The shaft of a drone motor turns with the rotor and carries the propeller directly. Datum: the motor's mounting face, z up.

- Bearings: two of 4 mm bore, at z = 2.8 to 6.8 and z = 8 to 12. Their inner rings are 5.6 mm across.
- Below, an M2 x 5 screw with a 0.3 mm washer keeps the shaft from lifting out. It must not squeeze the bearings.
- Rotor cap: aluminium, 5 mm bore, from z = 13 to 16, pressed on.
- Propeller: 5 mm bore, from z = 16 to 22.8. An M5 lock nut, 6.2 mm high, clamps it; the nut's drag must not turn the shaft in the cap.
- Running: 11 N pull, 0.12 N m, 28,000 rpm.
- Crash: 310 N sideways at the upper end, without a lasting bend.
- Dry outdoor use; 1,200 a year.

The crash sets the steel. At the upper bearing's face, 310 N acts on a lever of 17.6 mm, or 5.5 N m. On a 4 mm journal that is about 870 MPa. Soft stainless would bend, so the shaft is 420, turned, hardened to about 45 HRC and ground last on journal and seat.

A collar of 7 mm carries the cap at z = 13. Below it a 5.4 mm step touches only the upper bearing's inner ring. The lower end stands 0.05 mm proud of the lower ring's face, so the washer is clamped on the shaft and leaves the bearings that much end float.

The cap's seat is 5.02 mm for a press fit. Under it lies a straight knurl, 5.1 mm over its crests and 1.6 mm long, which bites into the aluminium and holds against the nut's drag. The M5 thread starts at z = 21.5, inside the propeller's hub, so the nut can clamp. The shaft ends at 29.6, just past the nut.

CAD program (build123d, mm):

```python
"""Motor shaft."""

from build123d import *

TUBE_H = 12
BEARING_ID = 4
BEARING_W = 4
BEARING_Z = (2.8, TUBE_H - BEARING_W)
CROWN_Z = 13
SEAT_Z = 16
SHAFT_D = 5
SHAFT_TOP = 29.6
TIP_CHAMFER = 0.5
JOURNAL_D, PRESS_D, SHANK_D = BEARING_ID - 0.01, SHAFT_D + 0.02, SHAFT_D - 0.03
KNURL_D, KNURL_H = SHAFT_D + 0.1, 1.6  # a straight knurl under the ground seat keys the cap; drawn at its crests
COLLAR_D, COLLAR_Z, ABUTMENT_D = 7, 12.3, 5.4
END_FLOAT = 0.05
SHAFT_END = BEARING_Z[0] - END_FLOAT
END_SCREW_D = 2
END_TAP = 5.5
END_DRILL = 6.8
END_CORE = 1.6
LEAD_IN = 0.3


def turned(profile):
    """A solid of revolution about z from (radius, height) corners."""
    with BuildPart() as body:
        with BuildSketch(Plane.XZ):
            Polygon(*profile, align=None)
        revolve(axis=Axis.Z)
    return body.part


journal, tap = JOURNAL_D / 2, END_SCREW_D / 2

result = turned([
    (tap, SHAFT_END), (journal - LEAD_IN, SHAFT_END), (journal, SHAFT_END + LEAD_IN), (journal, TUBE_H),
    (ABUTMENT_D / 2, TUBE_H), (ABUTMENT_D / 2, COLLAR_Z), (COLLAR_D / 2, COLLAR_Z), (COLLAR_D / 2, CROWN_Z),
    (KNURL_D / 2, CROWN_Z), (KNURL_D / 2, CROWN_Z + KNURL_H), (PRESS_D / 2, CROWN_Z + KNURL_H),
    (PRESS_D / 2, SEAT_Z - LEAD_IN), (SHANK_D / 2, SEAT_Z),
    (SHANK_D / 2, SHAFT_TOP - TIP_CHAMFER), (SHANK_D / 2 - TIP_CHAMFER, SHAFT_TOP), (0, SHAFT_TOP),
    (0, SHAFT_END + END_DRILL + 0.5), (END_CORE / 2, SHAFT_END + END_DRILL), (END_CORE / 2, SHAFT_END + END_TAP),
    (tap, SHAFT_END + END_TAP)])
```
